A short belt conveyor needs a bed on which its 240 mm belt slides with a carton of up to 6 kg, 200 mm wide. Datum is the middle of the top. Two 38 mm rollers, 260 mm long, have their axes at ±240 mm, 18.9 mm down; their axles are 340 mm long with M6 threads in the ends. One end of the motor roller's axle instead has a 12 mm stub, 10 mm across its flats, which must not turn. The belt returns underneath, down to 39.4 mm. Two 40 mm wide bars carry the bed at ±235 mm, 45 mm down, with M6 screws at ±154 mm. A sensor is screwed on top, 150 mm off the middle line, with screws 66 mm apart. The lanes leave 520 mm of length. Fifty a year, indoors.

The belt rubs on this surface all day, so any coating would wear off. I use bare 304 stainless, 2 mm, laser cut and folded four times.

The skirts stand 340 mm apart inside, exactly the axles' length, so three M6 screws hold the rollers without brackets. The fourth place is an open slot, 10.2 mm high, that slides over the motor's stub and keeps it from turning.

The skirts are 45 mm deep. The returning belt stays above their lips, which turn inward by 28 mm and lie on the bars.

At both ends the top is cut back round the roller, with a gap of about 2 mm at the closest point, so the belt passes from sheet to roller almost without a step.

Across the bed, a 59 N carton gives 59 / 2 x (170 − 50) = 3540 N mm. Over 300 mm of 2 mm sheet that is 18 N/mm².

The part in build123d (millimetres):

```python
"""Pick table. The belt's bed: the rollers stand between its skirts, and its lips lie on the bearers."""

from collections import namedtuple
from itertools import pairwise
from build123d import *

CLEARANCE = {3: 3.4, 4: 4.5, 5: 5.5, 6: 6.6, 8: 9}
COUNTERBORE = {4: 8, 5: 10, 6: 11, 8: 15}
TAPPING_PILOT = 3.3  # for 4.2 tapping screws
SUNK_HEAD = 2.24  # ISO 10642, in diameters
X, Y, Z = Vector(1, 0, 0), Vector(0, 1, 0), Vector(0, 0, 1)
SIDES = (-1, 1)
INFEED_W = 340
TABLE_L = 516
TABLE_SKIRT = 45
TABLE_LIP = 28
TABLE_T = 2
TABLE_ROLLER_D, TABLE_ROLLER_L, TABLE_ROLLER_X, TABLE_NIP = 38, 260, 240, 3  # a motor roller on the right, an idler on the left
TABLE_AXLE_D = 12
TABLE_STUB = (10, 12)
TABLE_ROLLER_DROP = TABLE_ROLLER_D / 2 - 0.1  # the belt slides on the table's top
BEARER_X = 235
TABLE_BOLT_Y = 154
Bore = namedtuple("Bore", "at along d depth thread pitch head head_depth sink through ream", defaults=(0, 0, 0, 0, 0, True, False))


def plain(at, along, d, depth, **more):
    return Bore(Vector(at), Vector(along), d, depth, **more)


def clear(at, along, screw, depth, head_depth=0, sunk=False):
    """A screw's clearance hole, counterbored or countersunk."""
    return plain(at, along, CLEARANCE[screw], depth, head=COUNTERBORE[screw] if head_depth else 0, head_depth=head_depth,
                 sink=round(SUNK_HEAD * screw, 2) * sunk)


def core_d(hole):
    return round(hole.d - hole.pitch + 0.01, 1) if hole.thread else hole.d


def drill(holes):
    """Cuts holes into the part that is being built."""
    tools = []
    for h in holes:
        r, start = (h.d if h.through else core_d(h)) / 2, -1
        if h.sink:
            side = [(h.sink / 2, start), (h.sink / 2, 0), (r, h.sink / 2 - r)]
        elif h.head:
            side = [(h.head / 2, start), (h.head / 2, h.head_depth), (r, h.head_depth)]
        elif h.thread and not h.through:
            side = [(h.d / 2, start), (h.d / 2, h.thread), (r, h.thread)]
        else:
            side = [(r, start)]
        end = h.depth + h.through
        outline = Wire.make_polygon([(x, 0, z) for x, z in [(0, start), *side, (r, end), (0, end)]])
        tools.append(Plane(h.at, z_dir=h.along) * Solid.revolve(Face(outline), 360, Axis.Z))
    add(tools, mode=Mode.SUBTRACT)


def corners(length, width):
    return [(a * length / 2, b * width / 2) for a in SIDES for b in SIDES]


def folded(points, t, plane=Plane.YZ):
    """The section of a sheet that is folded square along this middle line, with inside radii of one thickness."""
    line = [Vector(at) for at in points]
    lefts = [Z.cross(b - a).normalized() * t / 2 for a, b in pairwise(line)]
    shifts = [lefts[0], *[a + b for a, b in pairwise(lefts)], lefts[-1]]
    inward = [(a + b) * (1 if a.cross(b).Z > 0 else -1) for a, b in pairwise(lefts)]
    with BuildSketch(plane) as sketch:
        Polygon(*[at + shift * side for side in SIDES for at, shift in list(zip(line, shifts))[::-side]], align=None)
        for side, radius in ((1, t), (-1, 2 * t)):
            fillet([sketch.vertices().sort_by_distance(at + shift * side)[0] for at, shift in zip(line[1:], inward)], radius)
    return sketch.sketch


CARTON_SENSOR, CARTON_SENSOR_AT = (20, 50, 14), (0, 20 - INFEED_W / 2)
TABLE_AXLE_SCREWS = [(-1, -1), (1, -1), (-1, 1)]  # end and side; the fourth place is the motor's stub

w, t, drop = INFEED_W / 2 + TABLE_T / 2, TABLE_T, -TABLE_ROLLER_DROP
half = [(w + t / 2 - TABLE_LIP, t / 2 - TABLE_SKIRT), (w, t / 2 - TABLE_SKIRT), (w, -t / 2)]
beyond = TABLE_L / 2 - TABLE_ROLLER_X
with BuildPart() as table:
    extrude(folded(half + [(-y, z) for y, z in reversed(half)], t), TABLE_L / 2, both=True)
    with BuildSketch():
        with GridLocations(TABLE_L, 1, 2, 1):
            RectangleRounded(2 * (beyond + TABLE_ROLLER_D / 4 + TABLE_NIP), TABLE_ROLLER_L + 2 * TABLE_NIP, TABLE_NIP)
    extrude(amount=-t, mode=Mode.SUBTRACT)
    with BuildSketch(Plane.XZ):  # the slot that keeps the motor's axle from turning
        with Locations((TABLE_L / 2, drop)):
            RectangleRounded(2 * beyond + TABLE_AXLE_D, TABLE_STUB[0] + 0.2, 2)
    extrude(amount=-w - t, mode=Mode.SUBTRACT)
    drill([clear((a * TABLE_ROLLER_X, b * INFEED_W / 2, drop), b * Y, 6, t) for a, b in TABLE_AXLE_SCREWS])
    drill([clear((*at, -TABLE_SKIRT), Z, 6, t) for at in corners(2 * BEARER_X, 2 * TABLE_BOLT_Y)])
    drill([plain(Vector(CARTON_SENSOR_AT) + X * s * (CARTON_SENSOR[1] / 2 + 8), -Z, TAPPING_PILOT, t) for s in SIDES])

result = table.part
```
